- Turned by hand, it locks a drone's folding arm open and frees it again.
- Datum: the fold pivot, x outward along the arm's axis.
- Fixed half: outside thread M48 × 2 from x = 8 to its nose at 28. A yoke face stands at x = 8.
- Folding half: butts on the nose. Its collar is 45.4 mm in diameter and ends in a square face at x = 36. Beyond that it is 42.5 mm to x = 81.
- A snap ring on the folding half, 43.7 mm outside, has its inner face at x = 73.5 and must keep the sleeve captive. The ring is slid on spread over the 42.5 mm.
- To fold, the sleeve must clear the nose completely.
- A 3 mm spring ball in the yoke, at radius 26.9, presses on the sleeve's end and should stop it backing off.
- Load: 94 N m of bending at the nose, up to 4.1 kN of pull.
- Gloved hands, rain and dust. 360 a year.

The sleeve works as a union nut. Its M48 thread runs from x = 10.5 to 31, and an inner shoulder at 36 pulls the collar against the nose. The thinnest threaded wall is 1.75 mm, about 273 mm² all round. At 4.1 kN that averages 15 MPa, so 6061 has ample reserve even with the pull on one side.

Thirty ribs give grip for gloves, and the spring ball clicks between them. An extruded profile supplies the ribs; turning then cuts bores, thread and the tapered tail. It is anodised, and its thread needs a dry film, since grease would hold dust.

Behind the shoulder a 42.64 mm bore guides the sleeve on the 42.5 mm body. From x = 53.5 it opens to 45.2 mm, which passes the spread ring. That step meets the ring after 20 mm of travel, when the front end is 2.5 mm clear of the nose.

CAD program (FreeCAD, mm):

```python
"""Lock sleeve."""

import math
import FreeCAD as App
import Part
from FreeCAD import Vector

LEAD_IN = 0.5


def polar(radius, angle):
    return radius * math.cos(math.radians(angle)), radius * math.sin(math.radians(angle))


LOCK_THREAD, LOCK_PITCH, LOCK_TURNS = 48, 2, 10  # M48 x 2
SOCKET_D = 42.5
SOCKET_COLLAR_TO = 36
SLEEVE_FROM, SLEEVE_TO, SLEEVE_D, SLEEVE_ROOT_D, SLEEVE_RIBS, SLEEVE_RIBS_TO, SLEEVE_THREAD_TO = 10.5, 80, 53.5, 51.5, 30, 54, 31
SLEEVE_RINGS, SLEEVE_RING_W, SLEEVE_BAND_X, SLEEVE_BAND_D = [22, 29, 36, 43, 50], 1.1, 72, 49
KEEPER_X = 73.5
KEEPER_GROOVE_D = 41.5
KEEPER_D = 43.7
KEEPER_ROOM_D = SOCKET_D + KEEPER_D - KEEPER_GROOVE_D + 0.5  # it passes the ring spread over the socket
LOCK_TRAVEL = LOCK_PITCH * LOCK_TURNS
SLEEVE_OUT = [(SLEEVE_D / 2 + 0.3, SLEEVE_FROM), (SLEEVE_D / 2 + 0.3, SLEEVE_RIBS_TO), (SLEEVE_BAND_D / 2, SLEEVE_BAND_X), (SLEEVE_BAND_D / 2, SLEEVE_TO - LEAD_IN),
              (SLEEVE_BAND_D / 2 - LEAD_IN, SLEEVE_TO)]
LOCK_CORE = LOCK_THREAD - 1.08 * LOCK_PITCH
SLEEVE_IN = [(LOCK_THREAD / 2, SLEEVE_FROM), (LOCK_THREAD / 2, SLEEVE_THREAD_TO), (LOCK_CORE / 2, SLEEVE_THREAD_TO), (LOCK_CORE / 2, SOCKET_COLLAR_TO),
             (SOCKET_D / 2 + 0.07, SOCKET_COLLAR_TO), (SOCKET_D / 2 + 0.07, KEEPER_X - LOCK_TRAVEL), (KEEPER_ROOM_D / 2, KEEPER_X - LOCK_TRAVEL), (KEEPER_ROOM_D / 2, SLEEVE_TO)]


def half_section(outside, inside):
    """Half the section of a turned piece, from its (radius, length) points."""
    points = [Vector(x, 0, r) for r, x in [*outside, *reversed(inside)]]
    return Part.Face(Part.makePolygon(points + points[:1]))


def sleeve_ribs():
    """The outline of the ribbed extrusion."""
    step = 360 / SLEEVE_RIBS
    return [polar(d / 2, step * (k + f)) for k in range(SLEEVE_RIBS) for d, f in ((SLEEVE_ROOT_D, -0.35), (SLEEVE_D, -0.22), (SLEEVE_D, 0.22), (SLEEVE_ROOT_D, 0.35))]


outline = [Vector(SLEEVE_FROM, y, z) for y, z in sleeve_ribs()]
sleeve = Part.Face(Part.makePolygon(outline + outline[:1])).extrude(Vector(SLEEVE_TO - SLEEVE_FROM, 0, 0))
sleeve = sleeve.common(half_section(SLEEVE_OUT, SLEEVE_IN).revolve(Vector(0, 0, 0), Vector(1, 0, 0), 360))

grooves = []
for x, r in [*[(x, SLEEVE_ROOT_D / 2 + 0.2) for x in SLEEVE_RINGS], (SLEEVE_BAND_X, SLEEVE_BAND_D / 2 - LEAD_IN)]:
    groove = half_section([(r + 3, x), (r + 3, x + SLEEVE_RING_W)], [(r, x), (r, x + SLEEVE_RING_W)])
    grooves.append(groove.revolve(Vector(0, 0, 0), Vector(1, 0, 0), 360))
sleeve = sleeve.cut(grooves)

result = sleeve.removeSplitter()
Part.show(result)
```
